400 a year: a closure for the open end of a small air cylinder in a steel block, at up to 8 bar.

All depths are from the block's end face. The block has an M17 × 1 thread, 6.2 mm deep. An air hole enters from the side between 6.5 and 8.5 mm and must stay open. The piston's tail, 12.6 mm across, normally stays well inside, but as the brake wears it can come out to a depth of 3.0 mm. Nothing may stand out of the end face. The closure must be airtight, and removable when the piston's seal is changed. It works indoors at 5 to 80 °C.

The thread wants length, but the piston's tail wants to come within 3 mm of the face. A recess settles it: the cap is 4.2 mm thick at its rim, and a pocket 13 mm wide and 1.2 mm deep leaves 3 mm in the middle. The 12.6 mm tail enters with 0.2 mm a side. The rim ends well short of the air hole at 6.5 mm.

At 8 bar the air pushes with at most 0.8 × π/4 × 17² = 182 N, a light load for the thread. Sealant on the thread makes it airtight and saves an O-ring groove, for which the rim has no length to spare.

I turn the cap from 303 stainless, which needs no plating, with recess and thread in one chucking. It sits flush, so two 2 mm holes on an 11.5 mm circle take a pin spanner. They are 1.8 mm deep and don't break into the recess.

The part in CadQuery (millimetres):

```python
"""Clamp end cap. M17 x 1, set flush with thread sealant."""

import math
import cadquery as cq

DRILL_ANGLE = 140
BLOCK_X = (-15, 42.5)
END_CAP_D = 17
END_CAP_L = 4.2
END_CAP_PINS = 11.5
CLAMP_RESERVE = 10.5
CLAMP_PISTON_X = 19
CLAMP_PISTON_L = 10
CLAMP_TAIL_D = 12.6


def point_length(d):
    return d / 2 / math.tan(math.radians(DRILL_ANGLE / 2))


def solid_section(outline):
    """A solid of (diameter, z) points, revolved about z."""
    points = [(0, outline[0][1]), *[(d / 2, z) for d, z in outline], (0, outline[-1][1])]
    return cq.Workplane("XZ").polyline(points).close().revolve(360, (0, 0), (0, 1))


def pin_hole(d, depth, lead):
    """The room of one hole for a pin spanner, its mouth at the origin."""
    return (
        cq.Workplane("XZ")
        .lineTo(d / 2 + lead, 0)
        .lineTo(d / 2, -lead)
        .lineTo(d / 2, -depth)
        .lineTo(0, -depth - point_length(d))
        .close()
        .revolve(360, (0, 0), (0, 1))
    )


END_CAP_OUTLINE = [(END_CAP_D - 1.3, -END_CAP_L), (END_CAP_D, 0.65 - END_CAP_L), (END_CAP_D, -0.4), (END_CAP_D - 0.8, 0)]
END_CAP_RECESS = CLAMP_PISTON_X + CLAMP_PISTON_L + CLAMP_RESERVE + END_CAP_L - BLOCK_X[1]

cap = solid_section(END_CAP_OUTLINE)

# spanner holes
for s in (-1, 1):
    cap = cap.cut(pin_hole(2, 1.8, 0.2).translate((s * END_CAP_PINS / 2, 0, 0)))

# room for the piston's tail
recess = cq.Workplane("XY", origin=(0, 0, -END_CAP_L)).circle((CLAMP_TAIL_D + 0.4) / 2).extrude(END_CAP_RECESS)

result = cap.cut(recess)
```
